At the front of a 24,000 rpm router spindle, a nut has to clamp the front bearings' inner rings through a sleeve and form the turning half of a dust labyrinth. All stations run rearward from the shaft's end face, and nothing may stand ahead of it. The shaft has an M38 × 1 thread up to 12.5 mm. The sleeve, 50 mm outside, presents its face at 12 mm. A fixed ring with a 57.6 mm hub begins at 12.5 mm and steps out to a wider flange at 16.5 mm. A fixed cap with a 66.4 mm bore surrounds it all from 12 mm back. The labyrinth needs about 0.2 mm a side and 0.5 mm endwise. Seal air from inside the spindle leaves through it. Wood dust and damp reach the nut, and the finished spindle must be trimmed for balance here, from the front. We need 1,500 a year.

The nut works in damp dust, so it is turned from stainless 420 and passivated. Its M38 × 1 thread is 12 mm long and ends at the face that presses on the sleeve. Behind that face a skirt, 58 mm inside and 66 mm outside, reaches back to 16 mm. It runs 0.2 mm clear of the fixed hub and of the cap's bore, so leaving air has to turn round its end.

At 24,000 rpm the rim moves at 83 m/s, and the hoop stress in the skirt is about 7,750 × 83² = 53 MPa, which is low for this steel.

Eight M3 holes on a 46.5 mm circle take balancing screws from the front, and a pin spanner for tightening. They leave 2.75 mm of metal to the thread and 2.25 mm to the 54 mm nose. The outside steps up from 54 through 62 to 66 mm, with a shallow groove ahead of the cap whose edges are broken by 0.3 mm.

The model, in CadQuery:

```python
"""Nose nut."""

import cadquery as cq

EDGE = 0.5
BREAK = 0.3  # on the mouths of the holes and the groove's edges
PITCH = {3: 0.5, 4: 0.7, 5: 0.8, 6: 1, 8: 1.25}
CAP_Z = 12
NUT_D = 66
NUT_L = 16
BALANCE_PCD = 46.5
CUP_D = 58
NOSE_THREAD = (38, 1)

bore_r = NOSE_THREAD[0] / 2
nut_r = NUT_D / 2
cup_r = CUP_D / 2
groove_r = nut_r - 0.8

# half section, rearward along the outside first
section = [
    (27 - EDGE, 0),
    (27, EDGE),
    (27, 4),
    (31 - EDGE, 4),
    (31, 4 + EDGE),
    (31, 8),
    (nut_r - EDGE, 8),
    (nut_r, 8 + EDGE),
    (nut_r, 9.5 - BREAK),
    (nut_r - BREAK, 9.5),
    (groove_r, 9.5),
    (groove_r, 11),
    (nut_r - BREAK, 11),
    (nut_r, 11 + BREAK),
    (nut_r, NUT_L - EDGE),
    (nut_r - EDGE, NUT_L),
    (cup_r + EDGE, NUT_L),
    (cup_r, NUT_L - EDGE),
    (cup_r, CAP_Z),
    (bore_r, CAP_Z),
    (bore_r, EDGE),
    (bore_r + EDGE, 0),
]

nose_nut = cq.Workplane("XZ").polyline(section).close().revolve(360, (0, 0), (0, 1))

# balancing holes, M3 x 6, drilled rearward from the front face (angles run clockwise about +Z here)
front = cq.Workplane(cq.Plane(origin=(0, 0, 0), xDir=(1, 0, 0), normal=(0, 0, -1)))
nose_nut = (
    nose_nut.copyWorkplane(front)
    .polarArray(BALANCE_PCD / 2, -30, 360, 8)
    .cskHole(3, 3 + 2 * BREAK, 90, depth=6)
    .copyWorkplane(front)
    .polarArray(BALANCE_PCD / 2, -30, 360, 8)
    .hole(3 - PITCH[3], 6 + 3 * PITCH[3])
)

result = nose_nut
```
